When a robot's elbow runs into its end stop, a steel block on the elbow housing takes the blow. This peg must carry most of that blow from the block into the housing, so that the block's screws don't. Datum is the housing's machined face. The housing is ductile iron and has a 32 mm hole there, 14 deep, with an M12 thread 23 deep below it. The block is 42 thick and has a 32 mm bore in line with the hole. A crash puts 115 kN across the peg at the datum face. Outside the block the room is free for 14 mm. Farther out, the edge of the robot's lower arm comes to 29 mm from the hole's axis when the elbow meets its lower stop. It stands in the open, among dust and splashes. One per robot, 400 a year.

This is a shear pin first. It fills the 32 mm holes with 0.04 of play and enters the housing by 13.5 of the 14 mm, so it never bottoms. An M12 screw runs through its middle, which leaves a ring of 31.96 over 13.5, or 659 mm². At 115 kN that is 175 MPa in shear, within what C45 bears. On the side of the hole, where the end's chamfer leaves 12.5 mm to bear, the pressure is about 290 MPa, high but acceptable for a crash.

Above the block the peg widens to 46. This head bears on the block and clamps it, thanks to the half millimetre left at the bottom. The head is 34 high, and a 20 mm bore sinks the screw's head 8 below its top. At the elbow's lower stop the lower arm passes 6 mm beside it, so it must not grow wider.

Under the screw's head the 13.5 hole has a chamfer of only 0.3. This leaves a seat of 77 mm², where a fully tightened 8.8 screw (42 kN) presses with about 545 MPa; C45 bears about 700. The 1 mm chamfer of the other edges would open the hole to 15.5 and leave about 45 mm², at 940 MPa.

It is a round stepped piece with one through hole, turned from bar. The chamfered end finds the hole, and paint protects the outside.

The part in CadQuery (millimetres):

```python
"""Elbow stop."""

import cadquery as cq

SLIP = 0.04
CLEARANCE = {3: 3.4, 4: 4.5, 5: 5.5, 6: 6.6, 8: 9, 10: 11, 12: 13.5, 16: 17.5, 24: 26}
COUNTERBORE = {4: 8, 5: 10, 6: 11, 8: 15, 10: 18, 12: 20, 16: 26}
BLOCK_THICK = 42
STOP_SPIGOT = (32, 14)

(d, depth), seat = STOP_SPIGOT, 56

hole, sink, mouth = CLEARANCE[12] / 2, COUNTERBORE[12] / 2, 0.3  # mouth: the hole's chamfer under the screw's head, small to leave the head its seat

spigot = cq.Workplane("XY", origin=(0, 0, 0.5 - depth)).circle((d - SLIP) / 2).extrude(BLOCK_THICK + depth - 0.5)
peg = (
    cq.Workplane("XY", origin=(0, 0, BLOCK_THICK))
    .circle(46 / 2)
    .extrude(76 - BLOCK_THICK)
    .faces("<Z")
    .edges()
    .chamfer(1)
    .union(spigot)
)
result = (
    peg.faces(">Z")
    .workplane(origin=(0, 0, 76))
    .cboreHole(2 * hole, 2 * sink, 76 - seat)
    .faces("<Z or >Z")
    .edges()
    .chamfer(1)
    .edges(cq.selectors.BoxSelector((-hole - 1, -hole - 1, seat - 1), (hole + 1, hole + 1, seat + 1), boundingbox=True))
    .chamfer(mouth)
)
```
